A walking robot of about 4 kg needs a tread on each of its six feet that grips smooth indoor floors at any leg angle and softens the landing, with up to 30 N on one foot. It covers a nylon core 11 mm across and 13.5 mm long with a half-round tip, which has a groove 0.7 mm deep and 2 mm wide round it, 4 mm above its flat base, and in the middle of that base a hole 4.1 mm across and 8 mm deep for the stud that screws the foot to the leg; the base sits against a leg end 15 mm across, and the tip of the finished foot must lie 15.5 mm from that face. Twelve treads are made a year.

Silicone gives the grip, and moulding it straight on to the core saves both a gluing step and a loose sock that could twist off. Rubber does not hold to nylon by itself, so it fills the core's groove and cannot be pulled off. The groove runs right round and does not stop the tread from turning on the core, so the core is brushed with a silicone primer for nylon before moulding.

The tip's position leaves 2 mm of rubber. I keep the same 2 mm all round, so the foot feels alike whichever way the leg leans. That makes it 15 mm across, flush with the leg's end, with no edge to catch.

The outside is a short cylinder under a half sphere. It is nowhere wider than at its base, so the mould needs only a cavity and a flat half. The core stands on a pin in the flat half, which centres it and keeps rubber out of its hole.

The part in CadQuery (millimetres):

```python
"""Foot skin."""

import cadquery as cq

FOOT_D, FOOT_L, FOOT_SKIN = 15, 15.5, 2
STUD_D, STUD_L, STUD_OUT = 4, 14, 6  # the stud, on which the foot unscrews from the leg


def make_round_ended(r):
    """A cylinder with a hemisphere on its top."""
    h = FOOT_L - FOOT_D / 2
    return (
        cq.Workplane("XZ")
        .lineTo(r, 0)
        .lineTo(r, h)
        .tangentArcPoint((0, h + r), relative=False)
        .close()
        .revolve(360, (0, 0, 0), (0, 1, 0))
    )


def make_foot_core():
    """Origin on the leg's end face, z toward the tip. The groove keys the silicone"""
    r = FOOT_D / 2 - FOOT_SKIN
    groove = (
        cq.Workplane("XZ")
        .moveTo(r + 0.4, 4)
        .circle(1.1)
        .revolve(360, (0, 0, 0), (0, 1, 0))
    )
    stud_hole = cq.Workplane("XY").circle(STUD_D / 2 + 0.05).extrude(STUD_L - STUD_OUT)
    return make_round_ended(r).cut(groove).cut(stud_hole)


def make_foot_dome():
    """The outside of the foot, which is also the room in its mould."""
    return make_round_ended(FOOT_D / 2)


dome, core = make_foot_dome(), make_foot_core()
stud_room = cq.Workplane("XY").circle(STUD_D / 2 + 0.5).extrude(STUD_L - STUD_OUT)
skin = dome.cut(core).cut(stud_room)

result = skin
```
